- Carries two swinging knives under a mower at 3,200 rpm.
- Datum: the crankshaft's axis and the bar's underside.
- Knife pivots 160 mm either side of the axis, on bolts with a 10 mm shank that reaches 21 mm above the underside and takes an 11.4 mm high lock nut.
- Each knife pulls outward with 4.6 kN, acting 6 mm below the underside.
- Above the bar: an 88 mm flange with two M8 threads 64 mm apart. The 25 mm crankshaft end stands 4.5 mm out of it and has to centre the bar.
- Below the bar: a 40 mm washer under a centre bolt.
- Hits stones and stumps; wet grass.
- 500 a year.

The knives' pull acts below the bar, so it bends the bar as well as stretching it. With 6 mm plate the lever to mid-thickness is 9 mm, which gives 4.6 kN × 9 mm = 41 N·m. At a pivot hole, 34 × 6 mm of steel remains. That makes about 200 MPa in bending and 23 in tension. S235 would have almost nothing left, so I take S355.

The outline tapers from 76 mm at the middle to 44 mm round each pivot and is symmetrical, which keeps it near balance. It is laser-cut. The centre hole and both pivot holes are then reamed, since they decide how true the knives run. Each pivot hole has a 0.7 mm countersink underneath.

The long edges are broken by 0.3 mm. The finish is zinc, because paint would creep under the clamped bolts and loosen them.

CAD program (FreeCAD, mm):

```python
"""Blade bar."""

import FreeCAD as App
import Part
from FreeCAD import Vector
from math import acos, atan2, cos, hypot, pi, radians, sin, tan

M8 = 9
EDGE_BREAK = 0.3  # on the cut edges of blanks that are too long for the tumbler
KNIFE_PIVOT = 160
PIVOT_HOLE = 10.1
PIVOT_COUNTERSINK = 11.5
BAR_T = 6
BAR_W = 76
BAR_END_W = 44
BAR_BOLT_SPAN = 64
CRANK_D = 25
ORIGIN = [(0, 0)]


def circle_of(count, pcd, start=0, centre=(0, 0)):
    angles = [radians(start + 360 * k / count) for k in range(count)]
    return [(centre[0] + pcd / 2 * cos(a), centre[1] + pcd / 2 * sin(a)) for a in angles]


BAR_BOLTS = circle_of(2, BAR_BOLT_SPAN)


def bore(shape, d, z0, z1, places=ORIGIN):
    return shape.cut([Part.makeCylinder(d / 2, z1 - z0, Vector(x, y, z0)) for x, y in places])


def band_face(circles):
    """The face inside a band laid round circles (x, y, r), which are listed anticlockwise."""
    pairs = list(zip(circles, circles[1:] + circles[:1]))
    normals = [atan2(b[1] - a[1], b[0] - a[0]) - acos((a[2] - b[2]) / hypot(b[0] - a[0], b[1] - a[1])) for a, b in pairs]

    def at(c, angle):
        return Vector(c[0] + c[2] * cos(angle), c[1] + c[2] * sin(angle), 0)

    edges = []
    for (a, b), arrive, leave in zip(pairs, normals[-1:] + normals, normals):
        middle = arrive + (leave - arrive) % (2 * pi) / 2
        edges.append(Part.Arc(at(a, arrive), at(a, middle), at(a, leave)).toShape())
        edges.append(Part.LineSegment(at(a, leave), at(b, leave)).toShape())
    return Part.Face(Part.Wire(edges))


def break_edges(sheet, t, size):
    """Chamfers the outline and the windows of sheet t thick, on both faces. Round holes stay as cut."""
    rims = [e for e in sheet.Edges if len(e.Vertexes) == 2 and abs(e.CenterOfMass.z - t / 2) > 0.49 * t]
    return sheet.makeChamfer(size, rims)


def drafted(d, z0, z1, places, draft):
    """A boss or cored hole that is d across at z0 and narrows toward z1."""
    height = abs(z1 - z0)
    narrow = d / 2 - height * tan(radians(draft))
    return [Part.makeCone(d / 2, narrow, height, Vector(x, y, z0), Vector(0, 0, z1 - z0)) for x, y in places]


KNIFE_PIVOTS = circle_of(2, 2 * KNIFE_PIVOT)


def bar_blank():
    middle = (0, 0, BAR_W / 2)
    outline = band_face([(KNIFE_PIVOT, 0, BAR_END_W / 2), middle, (-KNIFE_PIVOT, 0, BAR_END_W / 2), middle])
    blank = outline.extrude(Vector(0, 0, BAR_T))
    blank = bore(blank, CRANK_D, 0, BAR_T)  # centres it on the crankshaft's end
    blank = bore(blank, M8, 0, BAR_T, BAR_BOLTS)
    return bore(blank, PIVOT_HOLE, 0, BAR_T, KNIFE_PIVOTS)


bar = bar_blank()
bar = bar.cut(drafted(PIVOT_COUNTERSINK, 0, (PIVOT_COUNTERSINK - PIVOT_HOLE) / 2, KNIFE_PIVOTS, 45))
bar = break_edges(bar, BAR_T, EDGE_BREAK)

result = bar
Part.show(result)
```
